This part joins a leg brace's motor, ball screw and guide rods, and hangs them in a yoke. Datum: screw axis z, up; tilt axis y; x to the leg.

- Thrust bearings: two, 17 mm outside, 6 mm wide, from z -2.5; a 34 mm retainer with three M3 screws on a 25 mm circle.
- Motor can: 54 mm bore, 57 mm outside, standing at z 11; four M3 ties on a 46 mm circle from 15 degrees.
- Guide rods: 9.5 mm, radius 20 at 45 and 225 degrees, tops at z 7.
- Rubber buffers: 10 × 6 mm, radius 20 at 135 and 315 degrees, from z -4.5. Carriage clamps rise to z -2 there.
- Carriage's upper plate: rises to z -5.5; its 15 mm bush flanges, round the guide rods, to z -4.5; its 5.5 mm post screw heads, at x ±16.5, to z -2.5.
- Trunnions: M4, 6 mm pilots, shoulders at y ±25.
- Yoke: arms from y ±25.5; 18 mm wide hub, its cap reaching x 22.4.
- Switch board at x -25; M3 screws at y 3 and 10, z 4.
- Thrust 1,350 N either way; five a year.

Rotor and screw share one axis, so the bearing seat and the can's spigot are turned in one chucking, from 6061 aluminium. The flats, notch and pockets are milled.

The bearing seat is 11.6 mm deep for a 12 mm pair. The retainer therefore clamps the rings before it meets the mount. Below them a 2.8 mm ledge carries the downward thrust: 1,350 N over π × 17 × 2.8 mm is 9 MPa in shear.

Each guide rod is bonded over 11.3 mm. Half the thrust on that surface, 337 mm², is 2 MPa.

Below the flange the round body is cut to flats at 25 mm, which seat the trunnion shoulders and clear the yoke's arms by 0.5 mm. A notch 22 mm wide, 21 mm from the axis, lets the hub and its cap in. The buffers sit in 14.5 mm pockets, and shallow reliefs to z -1.8 clear the carriage's clamps.

The pockets' width is room to bulge. A buffer holds 471 mm³, and a strike at full speed squashes it by 2.5 mm. A 13 mm pocket would then leave it 437 mm³: it would be full after 2.2 mm, and the stop would go hard. At 14.5 mm the buffer has 535 mm³, and a 1.25 mm wall is left outside.

At that full squash the carriage's plate reaches z -5.5 and its bush flanges z -4.5. An underside at z -5.5, with 1 mm recesses round the rods, would touch both. It therefore lies at z -5.3, and the recesses' floors at z -4.3, which leaves 0.2 mm at each, as at the clamps.

The model, in CadQuery:

```python
"""Motor mount."""

import math
import cadquery as cq

SIDES = (-1, 1)
STROKE_IN = 58
CUSHION = 2.5  # what the rubber stops give beyond that when struck at full speed
SWIVEL_NOTCH = (21, 22, 5.5)
TRUNNION_PILOT, TRUNNION_SUNK = 6, 3
PLAY = 0.04
CAN_D = 57
CAN_BORE = 54
CAN_BOTTOM = 11
TIE_CIRCLE = 46
TIE_ANGLE = 15
MOUNT_BOTTOM, MOUNT_FLAT, MOUNT_FLAT_TOP, MOUNT_SPIGOT_TOP = -5.3, 25, 8.5, 14  # the bottom clears the carriage's plate by 0.2 at full squash
MOUNT_RECESS, MOUNT_LIP = 36, 12
THRUST_BEARING, THRUST_Z = (6, 9, 17, 6), -2.5
THRUST_TOP = THRUST_Z + 2 * THRUST_BEARING[3]
RETAINER_CIRCLE = 25
ROD_HOLE = 9.53
ROD_R = 20
ROD_TURN = 45
GUIDE_TOP = 7
LOBE_R = 8.5
EAR_L = 11
EAR_ROOT = ROD_R - LOBE_R
SPRING_PLATE_BOSS = 10
BUSH_FLANGE = (15, 1)
NUT_PLATE_Z = -100
SPRING_FITTED = 27.5
UPPER_PLATE_Z = NUT_PLATE_Z + SPRING_FITTED
CARRIAGE_TOP = UPPER_PLATE_Z + SPRING_PLATE_BOSS
POST_R = 16.5
POST_ROOM = 6.5
BUFFER_D, BUFFER_L, BUFFER_Z = 10, 6, CARRIAGE_TOP + STROKE_IN  # two rubber buffers end the inward stroke
BUFFER_SUNK, BUFFER_ROOM, MOUNT_RELIEF = 0.5, 14.5, BUFFER_Z + CUSHION + 0.2  # their seats, room to bulge, room for the clamps
STRIP_SCREWS = [(-3, 4), (-10, 4)]  # two in the mount
STRIP_THREAD = 7
COARSE = {1.6: 0.35, 2: 0.4, 3: 0.5, 4: 0.7, 5: 0.8, 6: 1}


def facing(angle, radius):
    """A plane on a face that looks away from the z axis: its z outward, its y upward."""
    a = math.radians(angle)
    c, s = math.cos(a), math.sin(a)
    return cq.Plane(origin=(radius * c, radius * s, 0), xDir=(-s, c, 0), normal=(c, s, 0))


def level(z):
    """A plane that looks up at height z."""
    return cq.Plane(origin=(0, 0, z), xDir=(1, 0, 0), normal=(0, 0, 1))


def underside(z):
    """A plane that looks down at height z; its y runs backwards."""
    return cq.Plane(origin=(0, 0, z), xDir=(1, 0, 0), normal=(0, 0, -1))


def ring(diameter, count, start=0):
    return [(diameter / 2 * math.cos(a), diameter / 2 * math.sin(a)) for a in (math.radians(start + 360 * k / count) for k in range(count))]


MOUNT_RODS, MOUNT_BUFFERS = ring(2 * ROD_R, 2, ROD_TURN), ring(2 * ROD_R, 2, ROD_TURN + 90)
TIES = ring(TIE_CIRCLE, 4, TIE_ANGLE)
RETAINER_SCREWS = ring(RETAINER_CIRCLE, 3)
TRUNNION_SEATS = [facing(90 * s, MOUNT_FLAT) for s in SIDES]
STRIP = facing(180, MOUNT_FLAT)
THRUST_FLOOR = THRUST_TOP - 0.4  # the retainer clamps the outer rings before it meets the mount


def chamfered(corners):
    """Corners (radius, z) as points; a third number chamfers that corner."""
    points = []
    for before, corner, after in zip(corners[-1:] + corners, corners, corners[1:] + corners[:1]):
        here = cq.Vector(*corner[:2])
        points += [here + (cq.Vector(*p[:2]) - here).normalized() * corner[2] for p in (before, after)] if corner[2:] else [here]
    return [(p.x, p.y) for p in points]


def tapped(body, plane, places, size, depth):
    """Blind tapped holes, with the drilled length under the thread."""
    return (
        body.copyWorkplane(cq.Workplane(plane))
        .pushPoints(places)
        .cboreHole(size - COARSE[size], size, depth, depth + 2 * COARSE[size])
    )


def bored(body, plane, places, diameter, depth, lead_in=0.0):
    """Flat-bottomed holes."""
    at = body.copyWorkplane(cq.Workplane(plane)).pushPoints(places)
    if lead_in:
        return at.cskHole(diameter, diameter + 2 * lead_in, 90, depth)
    return at.hole(diameter, depth)


SPIGOT_R = (CAN_BORE - PLAY) / 2
MOUNT = [(MOUNT_LIP / 2, MOUNT_BOTTOM), (CAN_D / 2, MOUNT_BOTTOM, 0.4), (CAN_D / 2, CAN_BOTTOM), (SPIGOT_R, CAN_BOTTOM),
         (SPIGOT_R, MOUNT_SPIGOT_TOP, 0.5), (MOUNT_RECESS / 2, MOUNT_SPIGOT_TOP), (MOUNT_RECESS / 2, THRUST_FLOOR),
         (THRUST_BEARING[2] / 2, THRUST_FLOOR, 0.4), (THRUST_BEARING[2] / 2, THRUST_Z), (MOUNT_LIP / 2, THRUST_Z)]
TIE_THREAD = 5.5
RETAINER_THREAD = 6
TRUNNION_THREAD = 7.5


def mount_flats():
    """What is left below the flange: flats for the yoke's arms and back, a notch for its hub, and a flat for the stroke board."""
    start, width, radius = SWIVEL_NOTCH
    height = MOUNT_FLAT_TOP - MOUNT_BOTTOM
    left = (
        cq.Workplane(level(MOUNT_BOTTOM))
        .moveTo(MOUNT_FLAT - (CAN_D + 10) / 2, 0)
        .rect(CAN_D + 10, 2 * MOUNT_FLAT)
        .extrude(height)
    )
    notch = (
        cq.Workplane(level(MOUNT_BOTTOM))
        .moveTo(start + CAN_D / 2, 0)
        .rect(CAN_D, width)
        .extrude(height)
        .edges("|Z")
        .fillet(radius)
    )
    board = (
        cq.Workplane(level(MOUNT_BOTTOM))
        .moveTo(-MOUNT_FLAT - CAN_D / 2, -radius - 1 + CAN_D / 2)
        .rect(CAN_D, CAN_D)
        .extrude(height)
        .edges("|Z")
        .fillet(radius)
    )
    return left.cut(notch).cut(board)


def mount_relief():
    """Room for the upper plate's clamps and the heads of its post screws."""
    height = MOUNT_RELIEF - MOUNT_BOTTOM
    top = ROD_R + LOBE_R
    clamps = (
        cq.Workplane(level(MOUNT_BOTTOM))
        .moveTo(0, EAR_ROOT)
        .lineTo(EAR_L - 1.5, EAR_ROOT)
        .tangentArcPoint((1.5, 1.5))
        .lineTo(EAR_L, top - 1.5)
        .tangentArcPoint((-1.5, 1.5))
        .lineTo(0, top)
        .threePointArc((-LOBE_R, ROD_R), (0, EAR_ROOT))
        .close()
        .offset2D(0.6)
        .extrude(height)
        .mirror("XZ", union=True)
        .rotate((0, 0, 0), (0, 0, 1), ROD_TURN)
    )
    posts = (
        cq.Workplane(level(MOUNT_BOTTOM))
        .pushPoints(ring(2 * POST_R, 2))
        .circle(POST_ROOM / 2 + 0.25)
        .extrude(height)
    )
    return clamps.union(posts)


mount = cq.Workplane("XZ").polyline(chamfered(MOUNT)).close().revolve(360, (0, 0, 0), (0, 1, 0))
around = cq.Workplane(level(MOUNT_BOTTOM)).circle(CAN_D).extrude(MOUNT_FLAT_TOP - MOUNT_BOTTOM).cut(mount_flats())
mount = mount.cut(around).cut(mount_relief())

rods = [(x, -y) for x, y in MOUNT_RODS]
mount = bored(mount, underside(MOUNT_BOTTOM), rods, BUSH_FLANGE[0] + 1, BUSH_FLANGE[1])
mount = bored(mount, underside(MOUNT_BOTTOM + BUSH_FLANGE[1]), rods, ROD_HOLE, GUIDE_TOP - MOUNT_BOTTOM - BUSH_FLANGE[1], 0.3)

buffers = [(x, -y) for x, y in MOUNT_BUFFERS]
mount = bored(mount, underside(MOUNT_BOTTOM), buffers, BUFFER_ROOM, BUFFER_Z + BUFFER_L - BUFFER_SUNK - MOUNT_BOTTOM)
mount = bored(mount, underside(MOUNT_BOTTOM), buffers, BUFFER_D, BUFFER_Z + BUFFER_L - MOUNT_BOTTOM)

mount = tapped(mount, level(MOUNT_SPIGOT_TOP), TIES, 3, TIE_THREAD)
mount = tapped(mount, level(THRUST_FLOOR), RETAINER_SCREWS, 3, RETAINER_THREAD)
for seat in TRUNNION_SEATS:
    mount = bored(mount, seat, [(0, 0)], TRUNNION_PILOT, TRUNNION_SUNK, 0.3)
    mount = tapped(mount, seat, [(0, 0)], 4, TRUNNION_SUNK + TRUNNION_THREAD)
mount = tapped(mount, STRIP, STRIP_SCREWS, 3, STRIP_THREAD)

result = mount
```
